On a small combat robot this part carries a wheel's bearing outside the body and shuts in the collar of its axle. Measured outward from the body's mounting face, the axle has a 10 mm collar from -0.8 to 5.0 and then a 6.96 mm journal, which runs at 310 rpm in a bought bronze bush, 7 x 10 x 10 mm, that starts at 5.1. The body offers a 14.15 mm seat 2 mm deep and M2 inserts 10 mm either side of the axis; the wheel's hub turns around this part, with a bore of 26.5 mm from 2.5 to 5.7, then 23 mm up to a web at 16.3. A landing puts 200 N across the axis at 15 mm, and twenty are needed a year.

The 200 N acts well outside the wall, so the cap is a short cantilever, and the bush needs a true seat. I turn it from 6061-T6 bar, with pilot, back face and bush seat in one chucking, so that they share an axis.

The pilot is 14 mm and 1.7 mm long. The flange is 25 x 3 mm and stands clear inside the hub's 26.5 mm mouth. The nose is 14 mm outside and 11 mm inside at the flange, to let the collar turn. There the stress is 200 x 12 / 167 mm³ = 14 MPa, far below yield.

The bush stands 0.5 mm proud of its seat, so the collar runs against bronze and not aluminium. A lip 1 mm thick with an 8 mm hole stops the bush from being pushed out. The nose ends at 16.1, 0.2 mm short of the hub's web.

CAD program (OpenSCAD, mm):

```openscad
// Bearing cap. z runs outward from the pilot's inner end, which lies 1.7 mm inside the body's mounting face.
// Values named _Y are measured from the robot's middle plane, with the mounting face at PAD_Y.

$fn = 96;

WEB_Y = 45.3;
EDGE = 0.3;
STUB_Y = 28.2;
COLLAR_L = 5.8;
M2_CLEAR = 2.4;
PAD_Y = 29;
CAP_D = 25;
CAP_T = 3;
CAP_SCREW_X = 10;
SPIGOT_D = 14;
SPIGOT_L = 1.7;
NOSE_D = 14;
NOSE_GAP = 0.2;
BUSH_D = 10;
BUSH_L = 10;
BUSH_PROUD = 0.5;
END_FLOAT = 0.1;
COLLAR_ROOM_D = 11;
LIP_D = 8;
CAP_Y = PAD_Y - SPIGOT_L;
BUSH_Y = STUB_Y + COLLAR_L + END_FLOAT;
CAP_L = WEB_Y - NOSE_GAP - CAP_Y;

FLANGE_TOP = SPIGOT_L + CAP_T;
BUSH_MOUTH = BUSH_Y + BUSH_PROUD - CAP_Y;
BUSH_FLOOR = BUSH_Y + BUSH_L - CAP_Y;

r = CAP_D / 2;
spigot = SPIGOT_D / 2;
nose = NOSE_D / 2;
seat = BUSH_D / 2;
eps = 0.01;

// (radius, z) corners, revolved about z.
module body() {
    rotate_extrude()
        polygon([
            [COLLAR_ROOM_D / 2, 0],
            [spigot - EDGE, 0],
            [spigot, EDGE],
            [spigot, SPIGOT_L],
            [r, SPIGOT_L],
            [r, FLANGE_TOP - EDGE],
            [r - EDGE, FLANGE_TOP],
            [nose, FLANGE_TOP],
            [nose, CAP_L - EDGE],
            [nose - EDGE, CAP_L],
            [LIP_D / 2, CAP_L],
            [LIP_D / 2, BUSH_FLOOR],
            [seat, BUSH_FLOOR],
            [seat, BUSH_MOUTH + EDGE],
            [seat + EDGE, BUSH_MOUTH],
            [COLLAR_ROOM_D / 2, BUSH_MOUTH]
        ]);
}

difference() {
    body();
    for (x = [-CAP_SCREW_X, CAP_SCREW_X])
        translate([x, 0, SPIGOT_L - eps])
            cylinder(d = M2_CLEAR, h = CAP_T + 2 * eps);
}
```
